- Inner section of a drone's removable right wing; 60 a year. Datum: axis of the joiner tube at the joint face.
- Joint face: flat-bottomed aerofoil, chord 265 mm, leading edge 69 ahead, underside 15.5 below.
- Outer end, 540 out: chord 213, leading edge 47.5 ahead, underside 2.5 below. The wing tip is bonded on there, over the spar and a 4 mm dowel, 97.3 aft, 5.9 above, 8 deep.
- Carbon joiner: 19.9 mm, reaching 160 in. Carbon spar: 16 mm, full length, 25 aft, midway between the skins.
- Dowel: 6 mm, 127 aft, 7 below, 18 deep. Connector: 16 × 8 × 12 deep, 81 aft, 3.5 below.
- Aileron: from 185 outward, hinge line 46 ahead of the trailing edge. Hinge points, 3.2 mm round, at 235, 375 and 515.
- Aileron servo: 30 × 33 × 10 mm, its arm at 445 and its shaft 52 ahead of the hinge line, reached from below.
- Load: 115 N of lift on the whole outer wing, 45 N m at the joint.
- -20 to 45 °C; the tubes hardly change length.

The carbon tubes take the 45 N m, and the shell has to hold its shape, pass air loads to the spar and on to the joiner, and carry the wing's twist to joiner and dowel. A closed shell does this with thin walls: PA12 skins of 0.9 mm with webs of the same thickness, printed standing on the inner end. At 60 a year no mould pays.

Nylon shrinks along the carbon in the cold: 540 mm × 40 K × 0.12 mm/(m K) = 2.6 mm. Each tube is therefore bonded only in a 40 mm collar at the joint, and slides in the ribs beyond.

Six ribs of 1.2 mm hold the skins in shape; one of them stands behind each hinge point and one at the servo. A 5 mm rib backs the joiner near its end, and the joint face is 4 mm thick. Solid bosses hold dowel and hinge points.

The servo lies in a framed pocket in the lower skin. Loose powder must come out, so holes run in line through the ribs, 11 mm across ahead of the tubes and 10 mm across behind them. The rear row also carries the servo lead. The servo's frame leaves only a 2.5 mm slit of the hole in its rib, so this row is blasted from both ends.

CAD program (build123d, mm):

```python
"""Right mid wing: drawn as the left one, then mirrored. X forward, Y to the left, Z up; the brief's datum lies at (25, -590, 180.5)."""

import math
from bisect import bisect
from collections import namedtuple
from functools import cache
from build123d import *

GLUE = 0.2  # bond line round hinge points and connector
PLAY = 0.3  # of pins and tubes in sintered holes
SEAM_GAP = 0.5  # round the servo cover
CHAMFER = 0.5  # lead-in of bores
PILOT = 1.8
Rib = namedtuple("Rib", "y le chord z thick flat")
WING_Z = 165
JOINT_Y = 590
PANEL_SEAM = 1130
ROOT = Rib(JOINT_Y, 94, 265, WING_Z, 0.117, True)
TIP = Rib(1420, 61, 185, 185, 0.117, True)
SKIN, WEB, RIB, EDGE, FLAT_FROM = 0.9, 0.9, 1.2, 1.2, 0.25
NOSE_WEB, MAIN_WEB, REAR_WEB, LEAD_LANE = 0.01, 0.4, 54, 0.57  # parts of the chord; the rear web in mm from the trailing edge
INNER_RIBS = (668, 825, 895, 965, 1035, 1105)
SPAR_X = 25
SPAR_Z = 180.5
JOINER_D = 19.9
JOINER_OUT = 160
OUTER_SPAR_X = 0
OUTER_SPAR_D = 16
OUTER_SPAR_END = 1320
COLLAR_WALL, ROOT_COLLAR = 1.5, 40  # an outer wing's tubes are bonded in one collar each and slide in its ribs, as nylon grows with heat and carbon does not
DOWEL_X, DOWEL_Z, DOWEL_D, SEAM_DOWEL_D, WING_PLUG_X, LEAD_Z = -102, 173.5, 6, 4, -56, 177
WING_PLUG = (16, 8, 12)
AILERON_Y, AILERON_SPAN, AILERON_CHORD, AILERON_R, AILERON_HINGES = 1035, 520, 46, 6.1, (-210, -70, 70, 210)
HINGE_D = 3.2
HINGE_LEAF = 15
HINGE_BOSS = 9
HINGE_GAP = 0.6
SERVO, SERVO_NOSE, SERVO_SETBACK, SERVO_LUGS = (30, 33, 10), 7.5, 4.5, [(-10.5, -8), (25.5, -8)]
PUSHROD = 52
COVER, COVER_CENTRE, COVER_T, COVER_SCREWS = (52, 56), (7.5, -18), 1, (45, 49)


def block(x0, x1, y0, y1, z0, z1):
    return Solid.make_box(x1 - x0, y1 - y0, z1 - z0, Plane((x0, y0, z0)))


def rod(d, start, end):
    way = Vector(end) - Vector(start)
    return Solid.make_cylinder(d / 2, way.length, Plane(start, z_dir=way))


def post(d, x, y, z0, z1):
    return rod(d, (x, y, z0), (x, y, z1))


def lead_in(d, mouth, way):
    """The chamfer at the mouth of a bore that runs along way."""
    way = Vector(way).normalized()
    return Solid.make_cone(d / 2 + CHAMFER + 1, d / 2 - 0.2, CHAMFER + 1.2, Plane(Vector(mouth) - way, z_dir=way))


def mix(a, b, t):
    return [p + (q - p) * t for p, q in zip(a, b)]


def rib_at(a, b, y):
    t = (y - a.y) / (b.y - a.y)
    _, le, chord, z, depth = mix((*a[:4], a.thick * a.chord), (*b[:4], b.thick * b.chord), t)
    return Rib(y, le, chord, z, depth / chord, a.flat)


def height(rib, u, side):
    """The upper (1) or lower (-1) surface at u of the chord."""
    depth = rib.thick * rib.chord
    full = 10 * depth * (0.2969 * u**0.5 - 0.126 * u - 0.3516 * u**2 + 0.2843 * u**3 - 0.1036 * u**4) + EDGE * u
    if rib.flat:
        return rib.z + 0.3 * depth * max(1 - (u / FLAT_FROM) ** 0.5, 0) ** 2.5 + full * (side > 0)
    return rib.z + side * full / 2


def part_of_chord(rib, x):
    return (rib.le - x) / rib.chord


def aerofoil(rib, count=12):
    last = round(count * FLAT_FROM**0.5) if rib.flat else count
    points = [Vector(rib.le - rib.chord * (k / count) ** 2, rib.y, height(rib, (k / count) ** 2, 1 if k < 0 else -1)) for k in range(-count, last + 1)]
    corners = [points[-1], *[Vector(rib.le - rib.chord, rib.y, rib.z)] * rib.flat, points[0]]
    return Wire([Edge.make_spline(points, parameters=list(range(len(points)))), *(Edge.make_line(a, b) for a, b in zip(corners, corners[1:]))])


def panel(*ribs):
    return Solid.make_loft([aerofoil(rib) for rib in ribs], ruled=True)


def cell(ribs, front, back, skin=SKIN):
    """The room between the skins along the ribs. front and back give its ends on a rib, as parts of the chord."""
    wires = []
    for rib in ribs:
        sides = []
        for side in (1, -1):
            spots = [root**2 for root in (front(rib) ** 0.5 + (back(rib) ** 0.5 - front(rib) ** 0.5) * k / 6 for k in range(7))]
            slopes = [(height(rib, u + 0.001, side) - height(rib, u - 0.001, side)) / (0.002 * rib.chord) for u in spots]
            sides.append([Vector(rib.le - rib.chord * u, rib.y, height(rib, u, side) - side * skin * math.hypot(1, s)) for u, s in zip(spots, slopes)])
        top, low = sides
        wires.append(Wire([Edge.make_spline(top, parameters=list(range(7))), Edge.make_line(top[-1], low[-1]), Edge.make_spline(low[::-1], parameters=list(range(7))), Edge.make_line(low[0], top[0])]))
    return Solid.make_loft(wires, ruled=True)


def aft(u, plus=0):
    """A place along the chord: u of it, and so many mm further aft."""
    return lambda rib: u + plus / rib.chord


def outer_rib(y):
    return rib_at(ROOT, TIP, y)


def collar(d, start, end):
    """The sleeve that a tube is bonded in, and its web to both skins."""
    with BuildPart() as sleeve:
        add(rod(d + 2 * (GLUE + COLLAR_WALL), start, end))
        add(block(start[0] - d / 8, start[0] + d / 8, start[1], end[1], 100, 300))
    return sleeve.part


def slab(y0, y1):
    return block(-1200, 300, y0, y1, -100, 500)


def mid_point(rib, u):
    return Vector(rib.le - u * rib.chord, rib.y, (height(rib, u, 1) + height(rib, u, -1)) / 2)


Control = namedtuple("Control", "place sections hinges depth throw")


def aileron_hinge():
    inner, outer, middle = (Vector(rib.le - rib.chord, rib.y, rib.z) for rib in (ROOT, TIP, outer_rib(AILERON_Y)))
    along = (outer - inner).normalized()
    up = Vector(1, 0, 0).cross(along).normalized()
    forward = along.cross(up)
    return Plane(middle + forward * AILERON_CHORD + up * AILERON_R, x_dir=forward, z_dir=up).location


AILERON = Control(aileron_hinge(), [(way * AILERON_SPAN / 2, AILERON_R, AILERON_CHORD, EDGE / 2 - AILERON_R) for way in (-1, 1)], AILERON_HINGES, AILERON_R, 20)
COVER_Z = -SERVO[2] / 2 - 0.5  # inner face of the cover, from the servo's shaft
COVER_HOLES = [(COVER_CENTRE[0] + i * COVER_SCREWS[0] / 2, COVER_CENTRE[1] + j * COVER_SCREWS[1] / 2) for i in (-1, 1) for j in (-1, 1)]
SERVO_LEAD = Vector(SERVO[0] / 2 - SERVO_NOSE, -SERVO_SETBACK - SERVO[1], 0)
OUTER_SPAR = [mid_point(rib, part_of_chord(rib, OUTER_SPAR_X)) for rib in (outer_rib(JOINT_Y + 1), outer_rib(OUTER_SPAR_END))]
SPAR_WAY = (OUTER_SPAR[1] - OUTER_SPAR[0]).normalized()
SEAM_DOWEL = mid_point(outer_rib(PANEL_SEAM), 0.68)


def servo_shaft(control):
    """The servo's shaft in the plane of its arm, from the hinge. Arm and horn are a parallelogram."""
    z = COVER_T - COVER_Z - control.depth
    return Pos(math.sqrt(PUSHROD**2 - z**2), 0, z)


def section_at(control, y):
    k = min(max(bisect([s[0] for s in control.sections], y), 1), len(control.sections) - 1)
    a, b = control.sections[k - 1], control.sections[k]
    return mix(a, b, (y - a[0]) / (b[0] - a[0]))


def cove(control):
    """The room that a control surface swings in."""
    wires = []
    for y, r, _, _ in control.sections:
        lip = math.sqrt((r + HINGE_GAP) ** 2 - (r - 1.2) ** 2)
        corners = [Vector(x, y, z) for x, z in ((lip, 1.2 - r), (lip, -14), (-110, -14), (-110, 14), (lip, 14), (lip, r - 1.2))]
        wires.append(Wire([Edge.make_three_point_arc(corners[-1], (r + HINGE_GAP, y, 0), corners[0]), *(Edge.make_line(a, b) for a, b in zip(corners, corners[1:]))]))
    return control.place * Solid.make_loft(wires, ruled=True)


def hinge_bosses(control):
    return [control.place * block(0, HINGE_LEAF + 3, y - HINGE_BOSS / 2, y + HINGE_BOSS / 2, -15, 15) for y in control.hinges]


def hinge_holes(control):
    r, holes = HINGE_D / 2 + GLUE, []
    for y in control.hinges:
        mouth = section_at(control, y)[1] + HINGE_GAP + GLUE
        holes.append(Pos(0, y, 0) * Rot(0, 90, 0) * turned([(0, 0), (r + CHAMFER, 0), (r + CHAMFER, mouth), (r, mouth + CHAMFER), (r, HINGE_LEAF + 1), (0, HINGE_LEAF + 1)]))
    return [control.place * hole for hole in holes]


def servo_frame(control, proud=0):
    with BuildPart() as frame:
        with BuildSketch(Plane.XY.offset(COVER_Z - COVER_T - proud)):
            with Locations(COVER_CENTRE):
                RectangleRounded(COVER[0] + 3.4, COVER[1] + 3.4, 5.2)
        extrude(amount=SERVO[2] + 3.3 + proud)
    return control.place * servo_shaft(control) * frame.part


def servo_pocket(control):
    with BuildPart() as pocket:
        with BuildSketch(Plane.XY.offset(COVER_Z)):
            with Locations(COVER_CENTRE):
                RectangleRounded(COVER[0] - 8, COVER[1] - 8, 7)
            with Locations(*COVER_HOLES):
                Circle(3.2, mode=Mode.SUBTRACT)
        extrude(amount=SERVO[2] + 0.8)
        for x, y in SERVO_LUGS:
            side = math.copysign(1, x)
            add(block(*sorted((x - side * 2.6, x + side * 6)), y - SERVO_SETBACK - 3, y - SERVO_SETBACK + 3, 1, 9), mode=Mode.SUBTRACT)
            add(post(PILOT, x, y - SERVO_SETBACK, 0, 8))
        with BuildSketch(Plane.XY.offset(COVER_Z)):
            with Locations(COVER_CENTRE):
                RectangleRounded(COVER[0] + 2 * SEAM_GAP, COVER[1] + 2 * SEAM_GAP, 3.2 + SEAM_GAP)
        extrude(amount=-4)
        for x, y in COVER_HOLES:
            add(post(PILOT, x, y, COVER_Z - 1, COVER_Z + 7))
        add(rod(7, SERVO_LEAD + (0, -12, 0.5), SERVO_LEAD + (0, 0, 0.5)))
    return control.place * servo_shaft(control) * pocket.part


def wing_cells(a, b):
    return [cell([a, b], aft(NOSE_WEB), aft(MAIN_WEB)), cell([a, b], aft(MAIN_WEB, WEB), aft(1, -REAR_WEB))]


def edge_cell(a, b):
    """It has no ribs and both ends open, so that its powder can be blasted out."""
    return cell([a, b], aft(1, WEB - REAR_WEB), aft(1, -12))


def wing_plug_seat():
    wide, high, long = WING_PLUG
    return block(WING_PLUG_X - wide / 2 - GLUE, WING_PLUG_X + wide / 2 + GLUE, JOINT_Y - long, JOINT_Y + long, LEAD_Z - high / 2 - GLUE, LEAD_Z + high / 2 + GLUE)


def dowel_boss(y0, y1):
    return block(DOWEL_X - 6, DOWEL_X + 6, y0, y1, 100, 300)


def outer_ribs(places):
    """Ribs of the outer panel, with a powder way ahead of the spars and the servo lead's way behind them."""
    with BuildPart() as ribs:
        add([slab(y0, y1) for y0, y1 in places])
        add(rod(11, mid_point(outer_rib(JOINT_Y - 3), 0.15), mid_point(TIP, 0.15)), mode=Mode.SUBTRACT)
        add(rod(10, mid_point(outer_rib(JOINT_Y + 20), LEAD_LANE), mid_point(TIP, LEAD_LANE)), mode=Mode.SUBTRACT)
        add(rod(10, SEAM_DOWEL - SPAR_WAY * 8, SEAM_DOWEL + SPAR_WAY * 8))
    return ribs.part


def outer_bores():
    return [rod(OUTER_SPAR_D + PLAY, OUTER_SPAR[0] - SPAR_WAY * 4, OUTER_SPAR[1] + SPAR_WAY * 4), rod(SEAM_DOWEL_D + PLAY, SEAM_DOWEL - SPAR_WAY * 9, SEAM_DOWEL + SPAR_WAY * 9), *hinge_holes(AILERON)]


def seam_lead_ins(way):
    spar = OUTER_SPAR[0] + SPAR_WAY * ((PANEL_SEAM - OUTER_SPAR[0].Y) / SPAR_WAY.Y)
    return [lead_in(OUTER_SPAR_D + PLAY, spar, SPAR_WAY * way), lead_in(SEAM_DOWEL_D + PLAY, SEAM_DOWEL, SPAR_WAY * way)]


@cache
def make_left_mid_wing():
    joiner_end, joiner_bore = JOINT_Y + JOINER_OUT, JOINER_D + PLAY
    with BuildPart() as room:
        add(wing_cells(outer_rib(JOINT_Y - 1), outer_rib(PANEL_SEAM + 1)))
        add(outer_ribs([(JOINT_Y - 2, JOINT_Y + 4), (joiner_end - 8, joiner_end - 3), (PANEL_SEAM - 2, PANEL_SEAM + 2), *((y, y + RIB) for y in INNER_RIBS)]), mode=Mode.SUBTRACT)
        add([collar(JOINER_D, (SPAR_X, JOINT_Y, SPAR_Z), (SPAR_X, JOINT_Y + ROOT_COLLAR, SPAR_Z)), collar(OUTER_SPAR_D, tuple(OUTER_SPAR[0]), tuple(OUTER_SPAR[0] + SPAR_WAY * ROOT_COLLAR))], mode=Mode.SUBTRACT)
        add([dowel_boss(JOINT_Y - 2, JOINT_Y + 20), servo_frame(AILERON, 3), *hinge_bosses(AILERON)], mode=Mode.SUBTRACT)
    with BuildPart() as wing:
        add(panel(ROOT, outer_rib(PANEL_SEAM)))
        add([room.part, edge_cell(outer_rib(JOINT_Y - 1), outer_rib(AILERON_Y - AILERON_SPAN / 2 + 3))], mode=Mode.SUBTRACT)
        add([cove(AILERON), servo_pocket(AILERON)], mode=Mode.SUBTRACT)
        add(outer_bores(), mode=Mode.SUBTRACT)
        add(rod(joiner_bore, (SPAR_X, JOINT_Y - 1, SPAR_Z), (SPAR_X, joiner_end + 2, SPAR_Z)), mode=Mode.SUBTRACT)
        add([rod(DOWEL_D + PLAY, (DOWEL_X, JOINT_Y - 1, DOWEL_Z), (DOWEL_X, JOINT_Y + 21, DOWEL_Z)), wing_plug_seat()], mode=Mode.SUBTRACT)
        add([*seam_lead_ins(-1), lead_in(joiner_bore, (SPAR_X, JOINT_Y, SPAR_Z), (0, 1, 0)), lead_in(DOWEL_D + PLAY, (DOWEL_X, JOINT_Y, DOWEL_Z), (0, 1, 0))], mode=Mode.SUBTRACT)
    return wing.part


def turned(profile):
    with BuildPart() as piece:
        with BuildSketch(Plane.XZ):
            Polygon(*profile, align=None)
        revolve(axis=Axis.Z)
    return piece.part


left = make_left_mid_wing()

with BuildPart() as right:
    add(left)
    mirror(about=Plane.XZ, mode=Mode.REPLACE)

result = right.part
```
